Four parallel links tow a sweeper's suction mouth and keep it level as it rises. One design must serve in all four places; the year's need is 400.

Datum: the eye on the vehicle's frame.
- The eye on the mouth is 300 mm away. Both turn through about 20 degrees.
- Each eye takes a lined bush 18 mm outside, 11 mm long, with a flange 24 mm across and 1 mm thick.
- It runs on a screw shoulder 16 mm long, which also holds a 2 mm washer and should leave 1 mm of play.
- In the lower pair, a 30 x 30 mm square tube is welded between the links, square to them, 55 mm from the datum.
- If one skid strikes a step with 600 N at the road, a lower link takes 1.9 kN and an upper one 1.3 kN the other way.
- Wet grit.

Strength hardly matters here; bush and tube set the sizes. The shoulder is 16 mm long, and flange, washer and play take 4, so the link is 12 mm thick. That also gives the 11 mm bush a full seat in plain plate, with no boss to weld on.

The width is 32 mm with round ends. It backs the whole bush flange, and the 30 mm tube's end lies on it with 1 mm to spare on each side for the weld. The metal left beside the 18 mm bore is 14 x 12 = 168 mm², so 1.9 kN gives 11 MPa. In compression Euler's load is about 100 kN, so buckling is no danger.

So S235 is enough. The links are laser cut from plate, the eyes are finished to size for the bushes, and the whole is powder coated with the bores masked. A plain symmetrical shape fits left, right, upper and lower alike, so there is one part to stock.

The part in build123d (millimetres):

```python
"""Mouth link."""

import math
from functools import cache
from build123d import *

BUSH = {25: (28, 19.5, 35, 1.5), 20: (23, 15, 30, 1.5), 16: (18, 11, 24, 1)}
TRAIL_L = 300
TRAIL_W = 32
TRAIL_T = 12


def bore(d, places, reach=10):
    """Holes in the piece being built, along z of each place and `reach` to either side."""
    add([place * Solid.make_cylinder(d / 2, 2 * reach, Plane.XY.offset(-reach)) for place in places], mode=Mode.SUBTRACT)


def plate(face, t, *holes):
    """A flat piece on z = 0, with holes given as (diameter, places)."""
    with BuildPart() as flat:
        extrude(face, amount=t, dir=(0, 0, 1))
        for d, places in holes:
            bore(d, places, t + 1)
    return flat.part


def eyes(d0, d1, length):
    """Outline of a lever round two eyes that lie `length` apart along x."""
    lean = math.asin((d0 - d1) / 2 / length)
    a, b = ((x + d / 2 * math.sin(lean), d / 2 * math.cos(lean)) for x, d in ((0, d0), (length, d1)))
    a2, b2 = (a[0], -a[1]), (b[0], -b[1])
    return Face(Wire([Edge.make_three_point_arc(a, (-d0 / 2, 0), a2), Edge.make_line(a2, b2), Edge.make_three_point_arc(b2, (length + d1 / 2, 0), b), Edge.make_line(b, a)]))


@cache
def make_mouth_link():
    return plate(eyes(TRAIL_W, TRAIL_W, TRAIL_L), TRAIL_T, (BUSH[16][0], [Pos(), Pos(TRAIL_L, 0)]))


result = make_mouth_link()
```
